When a drone's folding arm swings open, something must catch it, stop it and hold it until a hand pulls it free. The arm is a 16 mm tube, level and midway between two plates 22 mm apart, turning about an upright axis 44 mm inboard of this part; M2.5 screws reach up to 4.5 mm in from the plates at 9 and 17 mm beyond the tube's axis on the side away from its approach, and half of the 600 a year serve arms that arrive from the opposite hand. It must hold 0.35 N m in flight yet release below 20 N at the motor, 166.5 mm from the pivot, and bear 57 N upward from thrust, including the margin, and 190 N from a hand pushing the open arm against its stop.

A C-shaped snap does all three jobs in one piece, without a latch to lose. The tube sits in a 16 mm seat whose closed back is the stop.

Two lips reach past the tube's centre. Their noses are 15.5 mm apart and press about 0.15 mm on the seated tube. The narrowest place, 15.2 mm, lies 6.5 mm beyond the tube's axis, where the lips give most. Each lip slopes away from its plate, by 1.2 mm at the tip, so that it has room to spring.

I estimate a strain of 0.8 to 0.9% and a release force of 11 N at the motor; both need testing. PETG takes that flexing. The clip is printed solid, lying on its profile, so the lips bend along the layers.

Four holes, 3.5 mm across and 5 mm deep, take heat-set inserts. The shape is symmetrical top to bottom, so turned over it serves the other hand.

The part in CadQuery (millimetres):

```python
"""Arm clip. The tube's axis is x, and the mouth opens toward -y. Turned over, it serves the other hand."""

import math
import cadquery as cq

INSERT_L, INSERT_KNURL_D = 4, 3.9  # heat-set insert M2.5
INSERT_HOLE_D, INSERT_HOLE_DEPTH = INSERT_KNURL_D - 0.4, INSERT_L + 1  # 0.2 a side melts and fills the knurl
BAY = 22
TUBE_D = 16
LEAD_IN = 0.4
CLIP_W = 10
CLIP_BACK = 21
CLIP_CORNER = 2
CLIP_SCREWS_T = (9, 17)
CLIP_WAIST_T, CLIP_WAIST_H = 12.5, 8
CLIP_THROAT, CLIP_NOSE_T = 15.5, -1.3  # the noses press 0.15 on the seated tube
CLIP_MOUTH, CLIP_MOUTH_T = 15.2, -6.5  # the narrowest place lies far out, where the lips give most
CLIP_TIP_T, CLIP_TIP_H = -8, 8  # the end of the lips' lead-ins
CLIP_ROOT_T, CLIP_RELIEF = 6, 1.2  # each lip stands free of its plate from its root on, and by this much at its tip

seat, nose, mouth = TUBE_D / 2, (CLIP_NOSE_T, CLIP_THROAT / 2), (CLIP_MOUTH_T, CLIP_MOUTH / 2)
clip = (
    cq.Workplane("YZ")
    .moveTo(seat, 0)
    .threePointArc((seat * math.sqrt(0.5), seat * math.sqrt(0.5)), (0, seat))
    .tangentArcPoint(nose, relative=False)
    .lineTo(*mouth)
    .lineTo(CLIP_TIP_T, CLIP_TIP_H)
    .lineTo(CLIP_TIP_T, BAY / 2 - CLIP_RELIEF)
    .lineTo(CLIP_ROOT_T, BAY / 2)
    .lineTo(CLIP_BACK, BAY / 2)
    .lineTo(CLIP_BACK, 0)
    .close()
    .extrude(CLIP_W / 2, both=True)
    .mirror("XY", union=True)
)
waist = (
    cq.Workplane("YZ")
    .center(CLIP_BACK, 0)
    .slot2D(2 * (CLIP_BACK - CLIP_WAIST_T), CLIP_WAIST_H)
    .extrude(CLIP_W, both=True)
)
clip = clip.cut(waist).faces("<X or >X").edges().chamfer(LEAD_IN)

outline = (
    cq.Workplane("XY", origin=(0, (CLIP_BACK + CLIP_TIP_T) / 2, 0))
    .box(CLIP_W, CLIP_BACK - CLIP_TIP_T, 2 * BAY)
    .edges("|Z")
    .fillet(CLIP_CORNER)
)
clip = clip.intersect(outline)

insert_holes = (
    cq.Workplane("XY", origin=(0, 0, BAY / 2))
    .pushPoints([(0, t) for t in CLIP_SCREWS_T])
    .circle(INSERT_HOLE_D / 2)
    .extrude(-INSERT_HOLE_DEPTH)
)
result = clip.cut(insert_holes).cut(insert_holes.mirror("XY"))
```
